- Closes either end of a spool valve and holds its pilot piston; 40,000 a year.
- Datum: joint face x = 0, on the spool's axis. The adjoining block is 22 x 35 mm.
- Piston: 18.7 mm across and 6.4 long, with a lip seal for a 19 mm cylinder. Its rim travels from x = 0 to 6, and it mustn't touch the far end.
- Pilot connection: G 1/8 on the axis, stud up to 8 mm, sealing on the end face.
- Two M3 screws at (y, z) = (−7.5, 14) and (7.5, −14); 0.7 mm washers, heads 2.4 high, kept within the end. They engage 6 mm or more in 5.2 mm bosses that project 6 mm: M3 x 18 beside the bosses, M3 x 38 past a 19.5 mm block.
- The space on the joint side of the piston must breathe.
- 8 bar pilot air; proof 15.

Depth comes first. The piston's top reaches 12.4 mm from the joint, so the cylinder is 12.5 deep. Another 8.5 mm of metal takes the G 1/8 thread and keeps an 8 mm stud off the piston, which makes 21 mm.

The 19 mm cylinder leaves 1.5 mm side walls: 1.5 × 19 / (2 × 1.5) = 9.5 MPa at proof, little for aluminium. A 30 degree lead-in, 1 mm long, lets the lip seal enter undamaged.

Two corners are cut back 3.8 mm. The screw heads then lie 0.7 mm below the end, and the screws engage 6.1 or 6.6 mm. Sockets 5.4 x 6.3 locate the cap where the bosses adjoin it. A notch 3 wide and 0.5 deep in the joint face lets the space behind the piston breathe.

I saw the blanks from the extrusion that has the neighbour's section, mill them from both ends and anodise them black.

The part in build123d (millimetres):

```python
"""Pilot cap. The joint face is at x = 0."""

from collections import namedtuple
from math import radians, tan
from build123d import *

WIDTH, HEIGHT, CORNER_R = 22, 35, 1
CAP_L = 21
EDGE_BREAK = 0.2
Thread = namedtuple("Thread", "d pitch drill mouth")
G18 = Thread(9.728, 0.907, 8.8, 10.5)  # ISO 228 G1/8
SPIGOT_L = 5
STROKE = 3  # each way
SCREWS = [(-7.5, 14), (7.5, -14)]
SCREW_HOLE_D, NOTCH_R, NOTCH_DEPTH = 3.4, 3.5, 3.8
SOCKET_D = 5.4
SOCKET_DEPTH = 6.3
VENT_W, VENT_DEPTH = 3, 0.5
CYLINDER_D, CYLINDER_LEAD = 19, 1
CROWN_T = 1.4
PISTON_L = SPIGOT_L + CROWN_T
RETREAT = STROKE + 0.1  # the far piston stays just clear of its cylinder's floor
CYLINDER_L = STROKE + PISTON_L + RETREAT
ON_BASE = (Align.CENTER, Align.CENTER, Align.MIN)


def hole_tool(*steps):
    """What a stepped hole takes away: (diameter, depth) pairs down -z from its mouth."""
    with BuildPart() as tool:
        with BuildSketch(Plane.XZ):
            Polygon((0, 0), *[(d / 2, -depth) for d, depth in steps], (0, -steps[-1][1]), align=None)
        revolve(axis=Axis.Z)
    return tool.part


def make_block(length):
    """A length of the common section, along +x from 0."""
    with BuildPart() as block:
        with BuildSketch(Plane.YZ):
            RectangleRounded(WIDTH, HEIGHT, CORNER_R)
        extrude(amount=length)
    return block.part


def screw_holes(length):
    """Both screw holes of a block, from its joint face at x = 0, with sockets for the body's bosses."""
    with BuildPart() as holes:
        with Locations(Plane.YZ), Locations(*SCREWS):
            Cylinder(SCREW_HOLE_D / 2, length, align=ON_BASE)
            Cylinder(SOCKET_D / 2, SOCKET_DEPTH, align=ON_BASE)
    return holes.part


joint, end = Plane.YZ, Plane.YZ.offset(CAP_L)
with BuildPart() as cap:
    add(make_block(CAP_L))
    chamfer(cap.faces().sort_by(Axis.X)[-1].edges(), EDGE_BREAK)
    # Cylinder, with a 30 degree lead-in for the lip seal, and the pilot port into it
    mouth = CYLINDER_D + 2 * CYLINDER_LEAD * tan(radians(30))
    with Locations(joint.reverse()):
        add(hole_tool((mouth, 0), (CYLINDER_D, CYLINDER_LEAD), (CYLINDER_D, CYLINDER_L)), mode=Mode.SUBTRACT)
    with Locations(end):
        CounterSinkHole(G18.d / 2, G18.mouth / 2, counter_sink_angle=90)
    add(screw_holes(CAP_L), mode=Mode.SUBTRACT)
    # Two corners are cut back for the screw heads
    with BuildSketch(end):
        with Locations(*[(y + (NOTCH_R if y > 0 else -NOTCH_R), z + (NOTCH_R if z > 0 else -NOTCH_R))
                         for y, z in SCREWS]):
            RectangleRounded(4 * NOTCH_R, 4 * NOTCH_R, NOTCH_R)
    extrude(amount=-NOTCH_DEPTH, mode=Mode.SUBTRACT)
    # Vent for the room behind the piston
    with BuildSketch(joint):
        Rectangle(WIDTH / 2, VENT_W, align=(Align.MAX, Align.CENTER))
    extrude(amount=VENT_DEPTH, mode=Mode.SUBTRACT)

result = cap.part
```
